An M23 power connector has to stand on the flat top of a motor case whose wall is too thin to hold it. This block goes between them; 1,000 a year. Positions are from the wire port's centre on the flat, x across the case.

- Flat: 35 mm wide; wire port 14 mm.
- Case threads: M2.5 on a 30.2 mm (x) by 18.6 mm pattern. The block must come off with the connector still on it.
- Earth screw in the flat at x = 10.6 mm, head 5.5 mm across. With lug and washer it stands 4.2 mm high, and its lead goes down the port.
- Connector: 25 mm square flange with its own O-ring underneath, four M2.5 screws 19.8 mm apart that enter 5.3 mm; 16.9 mm skirt, 3 mm long, with a 17 × 4 mm insulating tube below it.
- Water jets outside; 460 V inside.

Height comes from what is stacked inside. Connector skirt and insulating tube take 7 mm from above, and the earth screw gets a 6 mm high pocket from below. The two overlap by 0.5 mm to open the wire path, so the block is 12.5 mm high.

The pocket is an oval 14 mm wide that takes in both port and earth screw. One oval groove round it, 2 mm wide and 1.15 mm deep, squeezes a 1.5 mm O-ring by 0.35 mm. A round groove that enclosed both would leave next to no metal beside two of the screw holes.

The block is 36.6 by 32 mm. Its M2.5 screws sit in 4.8 mm counterbores that just clear the connector's flange, so a driver reaches them with the connector in place. The connector's own threads are blind, 6.2 mm deep, and let no water in.

It is milled from 6061 flat bar, which needs no mould or die at this volume.

The model, in CadQuery:

```python
"""Power riser."""

import cadquery as cq

POWER_RISER = dict(size=(36.6, 32), h=12.5, screws=(30.2, 18.6), d=2.5, sink=(4.8, 4.5), bore=7)
RISER_BORE = 17
PORT_D = 14
EARTH_ROOM = 7.1
EARTH_ROOM_H = 6
FACE_RING, FACE_GROOVE = 17.8, (2, 1.15)  # an oval round port and pocket
CLEARANCE = {2.5: 2.9, 3: 3.4}
FLANGE_HOLES = 19.8


def oval(width):
    """Round the power port and the earth screw."""
    return cq.Workplane("XY").center(EARTH_ROOM / 2, 0).slot2D(EARTH_ROOM + width, width)


FLANGE_TAP = 6.2
THREAD_PITCH = {2.5: 0.45, 3: 0.5, 5: 0.8}


def tapped(d, deep):
    """A blind tapped hole below z = 0: the thread, then the rest of the tap drill's hole."""
    core, floor = round(d - THREAD_PITCH[d], 1 if d > 3 else 2), -deep - 1.8 * THREAD_PITCH[d]
    tip = floor - 0.3 * core
    return (
        cq.Workplane("XZ")
        .polyline([(0, tip), (0.005, tip), (core / 2, floor), (core / 2, -deep), (d / 2, -deep), (d / 2, 0), (0, 0)])
        .close()
        .revolve(360, (0, 0), (0, 1))
    )


def riser(size, h, screws, d, sink, bore):
    tap = tapped(2.5, FLANGE_TAP).val()
    return (
        cq.Workplane("XY")
        .box(*size, h, centered=(True, True, False))
        .faces(">Z")
        .workplane()
        .hole(RISER_BORE, bore)
        .rarray(*screws, 2, 2)
        .cboreHole(CLEARANCE[d], *sink)
        .rarray(FLANGE_HOLES, FLANGE_HOLES, 2, 2)
        .cutEach(lambda loc: tap.moved(loc), True)
    )


width, deep = FACE_GROOVE
groove = oval(FACE_RING + width).extrude(deep).cut(oval(FACE_RING - width).extrude(deep))

result = riser(**POWER_RISER).cut(oval(PORT_D).extrude(EARTH_ROOM_H)).cut(groove)
```
